Drinks get spilt in our delivery robot's bay, and the battery lies right below. Design the seal between the bay's floor hatch and the deck.

Everything is measured from the middle of the hatch. The deck's opening is 200 x 480 mm with corners of 25 radius. The battery is lifted out through it with 5 mm to spare each side, so nothing may hang into the hole.

The hatch is a 1.2 mm aluminium sheet, 364 x 536, which bends easily. Eight M4 screws pull it down, at (±114, ±85) and (±70, ±254), and leave a gap of 2 mm to the deck. The seal stays on the hatch when it is opened for service. We build 40 robots a year.

A thin hatch on eight screws can't press hard between them, so the seal has to be soft. I use self-adhesive closed-cell foam: water doesn't soak through it, and it lifts away with the hatch.

It is 3 mm thick when free. The 2 mm gap squeezes it by a third at the screws. Even a soft foam then presses with about 20 kPa, or 0.4 N per mm of ring. Between screws some 170 mm apart this lifts the sheet by about 0.5 mm, so the squeeze there is nearer a sixth. That still takes up a little waviness, but a firmer foam would bow the sheet further, so the foam may press with 20 kPa at most when squeezed by a third.

The foam can't hold the 2 mm gap by itself. It pushes back with some 70 N per screw at most, while an M4 screw tightened with 1 N m pulls with over 1000 N: that would crush the foam around the screws and dish the sheet. So each screw passes through an aluminium spacer, 2 mm thick, 8 mm outside and 4.3 mm inside, which is glued under the hatch. The foam's holes are 8.5 mm wide to clear it.

The ring is 20 mm wide and centred on the screws, so each 8.5 mm hole keeps 5.75 mm of foam on both sides, and the pressure is greatest where the seal is. Its inner edge measures 208 x 488 and stays 4 mm back from the opening, out of the battery's way. The outer edge is 248 x 528, inside the hatch. The corners have radii of 25 and 45, so the strip keeps its width round them.

The foam can't stop water that creeps under the screw heads, because the deck's threads go right through to the electrics. So each head sits on a rubber-bonded M4 sealing washer, 7 mm outside and 1 mm thick, which the screw can press tight because the spacer stands firm below it. The washer fits the 9 mm holes in the bay's mat, and lifts the heads to about 1 mm above the mat. The M4 x 8 screws still reach 3.8 mm into the deck. The model below is the foam alone, without spacers and washers.

One laser cut from sheet makes the whole ring without a joint, and at 40 a year no cutting die is needed.

The model, in CadQuery:

```python
"""Hatch gasket. Self-adhesive closed-cell foam under the hatch, at its free thickness: the deck squeezes it by a third."""

import cadquery as cq

HATCH_SCREWS = [(114, 85), (70, 254)]
HATCH_GASKET_W = 20
HATCH_GASKET_FREE = 3
HATCH_SPACER_D = 8  # a spacer round each screw holds the hatch at its gap


def four(*points):
    return [(sx * x, sy * y) for x, y in points for sy in (-1, 1) for sx in (-1, 1)]


def oblong(length, width, radius):
    return (
        cq.Workplane("XY")
        .rect(length, width)
        .extrude(HATCH_GASKET_FREE)
        .edges("|Z")
        .fillet(radius)
    )


x, y = HATCH_SCREWS[0][0], HATCH_SCREWS[1][1]
gasket = (
    oblong(2 * x + HATCH_GASKET_W, 2 * y + HATCH_GASKET_W, 45)
    .cut(oblong(2 * x - HATCH_GASKET_W, 2 * y - HATCH_GASKET_W, 25))
)
spacer_holes = (
    cq.Workplane("XY")
    .pushPoints(four(*HATCH_SCREWS))
    .circle((HATCH_SPACER_D + 0.5) / 2)
    .extrude(HATCH_GASKET_FREE)
)

result = gasket.cut(spacer_holes)
```
